Body and heat path of a servo motor for dry rooms, electronics on its −x side; 10,000 a year. z runs along the shaft (mm).

Machine: face z 58.4, 57.2 square, four 5.2 holes on a 47.15 square, 8.5 screw heads behind, pilot 38.02 × 1.6, shaft 6.345.

Fitted from the rear: a 19 × 6 bearing (47 N radial), stop z 57.6, with 0.2 shim and DIN 472 clip; a steel stator, 50.08 across, z 30 to 45.4, gripped at 110 °C; a circuit ring with 5.8 ears at radius 23.3 on the diagonals, stop z 22.8; a bearing carrier, 50.26 across, to z 14.

Carrier and cap: z 7.8, M2.5 at (±24.2, ±13.4) and (±13.4, ±24.2). Power board: x −32.3, M2.5 at y ±14.3, z 20 and 39.8; 20.4-wide pins reach it below z 23.6. A thermal pad, 25 × 12.5 and squeezed to 1.6, takes its heat to the box's floor at x −30.7, centred on y 0, z 31.2. Cover: x −37.6, M2.5 at y ±24.3, z 12.4 and 49.4.

At this volume a die casting in A380 pays. It gives bearing seat, heat path and electronics box in one piece.

Everything in the motor enters from the rear, so the bores step down toward the front: 50.3 for the carrier, 50 for the stator, 19 for the bearing. The stator passes the first with 0.22 to spare and shrinks into the second with 0.08 of interference. A groove 20 across takes the clip. Four flutes of 6 end at z 22.8; they seat the circuit ring and set its angle.

Four grooves on each of three sides follow a barrel 55 across for most of their length. They thin the thick sides and add cooling surface. With the box on the fourth side, that takes four slides, and the flange's underside slopes so that they draw. Hollow corners clear the 8.5 screw heads.

A window 22 wide passes the pins. The joint faces carry 0.4 of stock and are machined, like the bores, after coating.

The model, in build123d:

```python
"""Housing."""

import math
from functools import cache
from build123d import *

FRAME = 57.2  # NEMA 23 flange
HALF = FRAME / 2
LENGTH = 58.4
FLANGE_R = 5
FLANGE_Z = LENGTH - 5.6  # underside of the flange
MOUNT_SQUARE, MOUNT_D, MOUNT_CHAMFER = 47.15, 5.2, 0.3  # NEMA 23 holes
PILOT_D, PILOT_H = 38.02, 1.6  # NEMA 23 pilot
OPENING_D = 9.7
CAP_H = 7.8
BOX_X, BOX_TOP, BOX_R = -37.6, 55.5, 1
BOX_BLEND = 0.8  # between the box's top and the flange
BOX_SEAM = 0.4
BARREL_R = 27.5
BAND = 18  # half the grooved band between two corner hollows
HOLLOW_DRAFT = 0.3  # by which a hollow's wall leans in
HOLLOW_FLANK = 21.6
CHANNEL_FLANK, CHANNEL_FLOOR = 21, 18.6  # the two hollows beside the box
HOUSING_CREASE_R = 1
POST_R = 1.8
GROOVE_W, GROOVE_PITCH, GROOVE_COUNT = 4, 7.6, 4
GROOVE_Z, GROOVE_STEP_Z, GROOVE_DEPTH = 9.2, 18.5, 1
GROOVED_SIDES = (0, 90, 180)
EDGE_R = 0.4
STOCK = 0.4  # left on cast faces that are machined
DRAFT_OUT, DRAFT_IN = 1.5, 2.5  # degrees
MOTOR_WALL = 2  # behind the flange, and between stator and box
BOX_WALL, BOX_FLOOR_X, BOX_CEILING = 1.8, -30.7, BOX_TOP - 2
WINDOW_W, WINDOW_Z = 22, 24.6  # passes the motor pins into the box
PAD_W = 25
PAD_H = 12.5
PAD_Z = 31.2
SCREW_D = 2.5
TAP_DRILL = 2.05
TAP_DEPTH, DRILL_DEPTH = 6.2, 7.2
BOARD_TAP_DEPTH, BOARD_DRILL_DEPTH = 7.2, 8.2
COVER_TAP_DEPTH, COVER_DRILL_DEPTH = 5.6, 6.5
SCREW_FAR, SCREW_NEAR = 24.2, 13.4  # the eight holes in the housing's rear face
CARRIER_SCREWS = [(i * SCREW_FAR, j * SCREW_NEAR) for i in (-1, 1) for j in (-1, 1)]
CAP_SCREWS = [(y, x) for x, y in CARRIER_SCREWS]
COVER_SCREW_Y, COVER_SCREW_Z = 24.3, (12.4, 49.4)
COVER_SCREWS = [(i * COVER_SCREW_Y, z) for z in COVER_SCREW_Z for i in (-1, 1)]
BOARD_SCREWS = [(i * 14.3, z) for z in (20, 39.8) for i in (-1, 1)]
STATOR_SEAT_D = 50
STACK_TOP = LENGTH - 13
BEARING_D = 19
BEARING_W = 6
FRONT_BEARING_Z = LENGTH - 6.8
LIP_Z = FRONT_BEARING_Z + BEARING_W
RELIEF_D, RELIEF_H = 15, 0.5  # clears the inner ring
SHIM_T = 0.2
CLIP_T, CLIP_GROOVE_D, CLIP_GROOVE_W = 1, 20, 1.1  # DIN 472
CLIP_Z = FRONT_BEARING_Z - SHIM_T - CLIP_T
CLIP_GROOVE_Z = CLIP_Z - 0.06  # the clip still snaps in behind the widest bearing and shim
BOSS_Z, BOSS_R = CLIP_Z - 1.6, 11.8
LEAD_IN = 0.4  # chamfers at fits
REGISTER_D, REGISTER_TOP = 50.3, 24
POWER_X = -32.3
HALL_TOP = CAP_H + 15  # the Hall board stops on four milled seats in the housing, so the stack's length doesn't move the motor pins
HALL_SEAT_D = 6
HALL_SEAT_R = 23.3
HALL_SEATS = [(i * HALL_SEAT_R / math.sqrt(2), j * HALL_SEAT_R / math.sqrt(2)) for i, j in ((1, 1), (-1, 1), (-1, -1), (1, -1))]
UP = (Align.CENTER, Align.CENTER, Align.MIN)
DOWN = (Align.CENTER, Align.CENTER, Align.MAX)


def lean(depth, degrees):
    return depth * math.tan(math.radians(degrees))


def outward(x):
    """The plane at x that looks out of the side box."""
    return Plane(origin=(x, 0, 0), x_dir=(0, -1, 0), z_dir=(-1, 0, 0))


def inward(x):
    """The plane at x that looks into the side box."""
    return Plane(origin=(x, 0, 0), x_dir=(0, 1, 0), z_dir=(1, 0, 0))


def rearward(z):
    """The plane at z that looks toward the rear cap."""
    return Plane(origin=(0, 0, z), x_dir=(1, 0, 0), z_dir=(0, 0, -1))


def rounded(corners):
    """A polygon through corners (x, y) or (x, y, radius)."""
    with BuildSketch() as shape:
        Polygon(*[corner[:2] for corner in corners], align=None)
        for x, y, *radius in corners:
            if any(radius):
                fillet(shape.vertices().sort_by_distance((x, y, 0))[0], radius[0])
    return shape.sketch


def both_sides_of_x(corners):
    return corners + [(x, -y, *radius) for x, y, *radius in reversed(corners)]


def both_sides_of_y(corners):
    return corners + [(-x, y, *radius) for x, y, *radius in reversed(corners)]


def turned(corners):
    """A body of revolution about z through corners (r, z) or (r, z, radius)."""
    with BuildPart() as body:
        revolve(Plane.XZ * rounded(corners), Axis.Z)
    return body.part


def drill_point(depth):
    """A tapped hole with its mouth at z = 0: the tap drill's part, down to its point."""
    return turned([(0, 0), (0, -depth - TAP_DRILL / 2 / math.tan(math.radians(70))), (TAP_DRILL / 2, -depth), (TAP_DRILL / 2, 0)])


def tapped_hole(tap_depth, drill_depth):
    with BuildPart() as hole:
        add(drill_point(drill_depth))
        Cylinder(SCREW_D / 2, tap_depth, align=DOWN)
    return hole.part


def body_outline(box_end, crease_r):
    """The section that housing and rear cap share: a square with hollowed corners, running on into the box."""
    flank, far = BAND + HOLLOW_DRAFT, MOUNT_SQUARE - BAND
    return rounded(both_sides_of_x([
        (HALF, BAND, POST_R), (HOLLOW_FLANK, flank, 4), (flank, HOLLOW_FLANK, 4), (BAND, HALF, POST_R),
        (-BAND, HALF, POST_R), (-flank, CHANNEL_FLANK, 2.5), (-MOUNT_SQUARE / 2, CHANNEL_FLOOR, crease_r),
        (HOLLOW_DRAFT - far, CHANNEL_FLANK, 2.5), (-far, HALF, POST_R), (box_end, HALF)]))


def flange_plate():
    """Flange and box top. The underside rises outward, so that the slides draw."""
    end, top, sag = BOX_X - STOCK, LENGTH + STOCK, lean(HALF, DRAFT_OUT)
    with BuildPart() as plate:
        extrude(Plane.XY.offset(FLANGE_Z - sag) * rounded(both_sides_of_x([(HALF, HALF, FLANGE_R), (end, HALF)])), amount=top)
        extrude(Plane.YZ * rounded([(-HALF, FLANGE_Z), (0, FLANGE_Z - sag), (HALF, FLANGE_Z), (HALF, BOX_TOP - BOX_R - 0.3), (-HALF, BOX_TOP - BOX_R - 0.3)]),
                amount=FRAME, both=True, mode=Mode.INTERSECT)
        extrude(Plane.XZ * rounded([(0, FLANGE_Z - sag), (FRAME, FLANGE_Z - sag), (FRAME, FLANGE_Z + sag)]), amount=FRAME, both=True, mode=Mode.SUBTRACT)
        fillet([e for e in plate.edges() if abs(e.center().Z - FLANGE_Z) < 0.1 and e.center().X > end + 1], EDGE_R)
        level = BOX_TOP - BOX_R - 0.3
        with BuildSketch(Plane.XY.offset(level)):
            RectangleRounded(FRAME, FRAME, FLANGE_R)
        extrude(amount=top - level)
        with BuildPart() as roof:
            extrude(Plane.XZ * rounded([(end, level), (-BAND, level), (-BAND, BOX_TOP + lean(HALF - BAND, 1)), (end, BOX_TOP + lean(end + HALF, 1))]), amount=HALF, both=True)
            fillet(roof.faces().sort_by(Axis.Z)[-1].edges().filter_by(Axis.Y, reverse=True), BOX_R)
            side = HALF - BOX_R - BOX_BLEND - 0.1  # the blend runs out in the flange's corners
            extrude(Plane.XY.offset(level) * rounded(both_sides_of_x([(-BAND, side), (-HALF, side, FLANGE_R + side - HALF)])), amount=top - level)
            fillet([edge for edge in roof.edges(Select.NEW) if edge.center().X < -BAND - 1 and edge.center().Z > level], BOX_BLEND)
    return plate.part


def groove_cut(x):
    """A groove in the -y side: shallow at the rear, and down to the round barrel further forward."""
    floor = GROOVE_DEPTH - HALF
    with BuildPart() as cut:
        with BuildSketch(Plane(origin=(x, -HALF, (GROOVE_Z + FLANGE_Z) / 2), x_dir=(-1, 0, 0), z_dir=(0, 1, 0))):
            RectangleRounded(GROOVE_W, FLANGE_Z - GROOVE_Z, 0.9)
        extrude(amount=6, taper=3)
        Cylinder(BARREL_R, LENGTH, align=UP, mode=Mode.SUBTRACT)
        extrude(Plane.YZ * rounded([(floor, 0), (0, 0), (0, GROOVE_STEP_Z + lean(-floor, 3)), (floor, GROOVE_STEP_Z, 0.4)]), amount=HALF, both=True, mode=Mode.SUBTRACT)
        step = [edge for edge in cut.edges() if edge.bounding_box().size.X > GROOVE_W - 1 and abs(edge.center().Z - GROOVE_STEP_Z) < 4]
        fillet([edge for edge in cut.edges() if edge.bounding_box().min.Y > 0.1 - HALF and edge not in step], 0.5)
    return cut.part


@cache
def grooves():
    """The four grooves of one side."""
    with BuildPart() as cut:
        for k in range(GROOVE_COUNT // 2):
            add(groove_cut(-GROOVE_PITCH * (k + 0.5)))
        mirror(about=Plane.YZ)
    return cut.part


@cache
def motor_room():
    """What the core leaves in the housing, with stock in the bores."""
    mouth, seat = REGISTER_D / 2 - 0.25, BEARING_D / 2 - 0.3
    rear, shoulder, boss, lip = CAP_H - STOCK, STACK_TOP - STOCK, BOSS_Z - STOCK, LIP_Z - STOCK
    front_r, front, pilot = mouth - lean(shoulder - rear, 1), LENGTH - MOTOR_WALL, LENGTH + PILOT_H - MOTOR_WALL
    return turned([(0, rear), (mouth, rear), (front_r, shoulder), (front_r - lean(front - shoulder, DRAFT_IN), front, 1),
                   (PILOT_D / 2 - 1, front, 1), (PILOT_D / 2 - 1 - PILOT_H, pilot, 1), (BOSS_R + lean(pilot - boss, DRAFT_IN), pilot, 1),
                   (BOSS_R, boss), (seat, boss), (seat - lean(lip - boss, DRAFT_IN), lip, 0.8), (0, lip)])


def coring(outline, depth):
    """A pocket in the box's floor, down to the wall round the stator or to a depth."""
    floor = BOX_FLOOR_X + depth
    with BuildSketch() as barrel:
        Circle(STATOR_SEAT_D / 2 + MOTOR_WALL)
        Rectangle(-2 * floor, FRAME)
        fillet([v for v in barrel.vertices() if abs(v.X - floor) < 0.01 and abs(v.Y) < BAND], 4)
    with BuildPart() as pocket:
        extrude(inward(BOX_FLOOR_X) * outline, amount=depth + 0.2, taper=3, dir=(1, 0, 0))
        extrude(barrel.sketch, amount=LENGTH, mode=Mode.SUBTRACT)
        fillet([edge for edge in pocket.edges() if edge.bounding_box().min.X > BOX_FLOOR_X + 0.1], 0.5)
    return pocket.part


@cache
def box_room():
    """What the slide leaves in the side box: the pocket for the power board and the window to the motor."""
    side, top, boss, below = HALF - BOX_WALL, BOX_CEILING, 2.8, CAP_H - 3
    low, high = COVER_SCREW_Z
    inner, neck = COVER_SCREW_Y - boss, CHANNEL_FLOOR - 1.4
    with BuildPart() as room:
        extrude(inward(BOX_X - STOCK) * rounded(both_sides_of_y([
            (inner, below), (inner, low + boss, 2), (side, low + boss, 1.3), (side, high - boss, 1.3), (inner, high - boss, 2), (inner, top, 1.3)])),
            amount=BOX_FLOOR_X - BOX_X + STOCK, taper=DRAFT_IN)
        fillet(room.faces().sort_by(Axis.X)[-1].edges(), 0.8)
        with BuildPart(mode=Mode.SUBTRACT):  # bosses for the power board
            with Locations(inward(POWER_X - STOCK)):
                with Locations(*BOARD_SCREWS):
                    Cone(2.6, 2.8, 3, align=UP)
        (y, first), (_, second) = BOARD_SCREWS[1::2]
        tab, edge = boss + 0.1, y - boss - 0.1
        seat_side, seat_top = PAD_W / 2 + 0.4, PAD_Z + PAD_H / 2 + 0.4  # the thermal pad's seat stays between the pockets
        add(coring(rounded(both_sides_of_y([(edge, seat_top, 1.2), (edge, second + tab, 2.6), (neck, second + tab, 1.2), (neck, top - 1, 1.2)])), 7))
        for y in (-neck, seat_side):
            add(coring(rounded([(y + u, z, 1.2) for u, z in (
                (0, first + tab), (neck - seat_side, first + tab), (neck - seat_side, second - tab), (0, second - tab))]), 7))
        add(coring(rounded(both_sides_of_y([(neck, below, 1.2), (neck, first - tab, 1.2)])), 3.6))  # shallower over the carrier's screws
        extrude(inward(BOX_FLOOR_X) * rounded(both_sides_of_y([(WINDOW_W / 2, below), (WINDOW_W / 2, WINDOW_Z, 0.8)])), amount=9, taper=DRAFT_IN)
    return room.part


@cache
def housing_skin():
    """The casting's outside, with stock on the faces that are machined."""
    rear = CAP_H - STOCK
    with BuildPart() as casting:
        extrude(Plane.XY.offset(rear) * body_outline(BOX_X - STOCK, HOUSING_CREASE_R), amount=FLANGE_Z + 1 - rear)
        add(flange_plate())
        chamfer([edge for edge in casting.faces().sort_by(Axis.X)[0].edges() if edge.center().Z > CAP_H], STOCK + BOX_SEAM)
        with Locations((0, 0, LENGTH + STOCK)):
            Cone(PILOT_D / 2 + STOCK + 0.1, PILOT_D / 2 + STOCK, PILOT_H - STOCK, align=UP)
        for turn in GROOVED_SIDES:
            add(grooves().rotate(Axis.Z, turn), mode=Mode.SUBTRACT)
        mouths = [wire for face in casting.faces().filter_by(GeomType.PLANE) for wire in face.inner_wires() if wire.bounding_box().size.Z > LENGTH / 2]
        fillet([edge for wire in mouths for edge in wire.edges()], EDGE_R)
    return casting.part


def housing_bores():
    """Register, stator seat, bearing seat with its circlip groove, and shaft opening, as (r, z) from the rear."""
    register, stator, seat, opening, top = REGISTER_D / 2, STATOR_SEAT_D / 2, BEARING_D / 2, OPENING_D / 2, LENGTH + PILOT_H
    return [(register + LEAD_IN, CAP_H), (register, CAP_H + LEAD_IN), (register, REGISTER_TOP), (stator, REGISTER_TOP + 0.6), (stator, STACK_TOP),
            (BOSS_R + 1, STACK_TOP), (BOSS_R + 1, BOSS_Z), (seat + LEAD_IN, BOSS_Z), (seat, BOSS_Z + LEAD_IN),
            (seat, CLIP_GROOVE_Z), (CLIP_GROOVE_D / 2, CLIP_GROOVE_Z), (CLIP_GROOVE_D / 2, CLIP_GROOVE_Z + CLIP_GROOVE_W), (seat, CLIP_GROOVE_Z + CLIP_GROOVE_W),
            (seat, LIP_Z), (RELIEF_D / 2, LIP_Z), (RELIEF_D / 2, LIP_Z + RELIEF_H), (opening, LIP_Z + RELIEF_H), (opening, top)]


top, pilot = LENGTH + PILOT_H, PILOT_D / 2
with BuildPart() as housing:
    add(housing_skin())
    add(motor_room(), mode=Mode.SUBTRACT)
    add(box_room(), mode=Mode.SUBTRACT)
    split(bisect_by=Plane.XY.offset(CAP_H), keep=Keep.TOP)
    split(bisect_by=inward(BOX_X), keep=Keep.TOP)
    add(turned([(FRAME, LENGTH), (FRAME, top), (pilot - 0.2, top), (pilot, top - 0.2), (pilot, LENGTH)]), mode=Mode.SUBTRACT)
    add(turned([(0, CAP_H), *housing_bores(), (0, top)]), mode=Mode.SUBTRACT)
    with Locations((0, 0, LENGTH)):
        with GridLocations(MOUNT_SQUARE, MOUNT_SQUARE, 2, 2):
            CounterSinkHole(MOUNT_D / 2, MOUNT_D / 2 + MOUNT_CHAMFER, LENGTH - FLANGE_Z + 1, 90)
    with Locations(rearward(CAP_H)):
        with Locations(*CARRIER_SCREWS, *CAP_SCREWS):
            add(tapped_hole(TAP_DEPTH, DRILL_DEPTH), mode=Mode.SUBTRACT)
        with Locations(*HALL_SEATS):
            CounterSinkHole(HALL_SEAT_D / 2, HALL_SEAT_D / 2 + LEAD_IN, HALL_TOP - CAP_H, 90)
    with Locations(outward(BOX_X)):
        with Locations(*COVER_SCREWS):
            add(tapped_hole(COVER_TAP_DEPTH, COVER_DRILL_DEPTH), mode=Mode.SUBTRACT)
    with Locations(outward(POWER_X)):
        with Locations(*BOARD_SCREWS):
            Cylinder(3, 1, align=UP, mode=Mode.SUBTRACT)
            add(tapped_hole(BOARD_TAP_DEPTH, BOARD_DRILL_DEPTH), mode=Mode.SUBTRACT)

result = housing.part
```
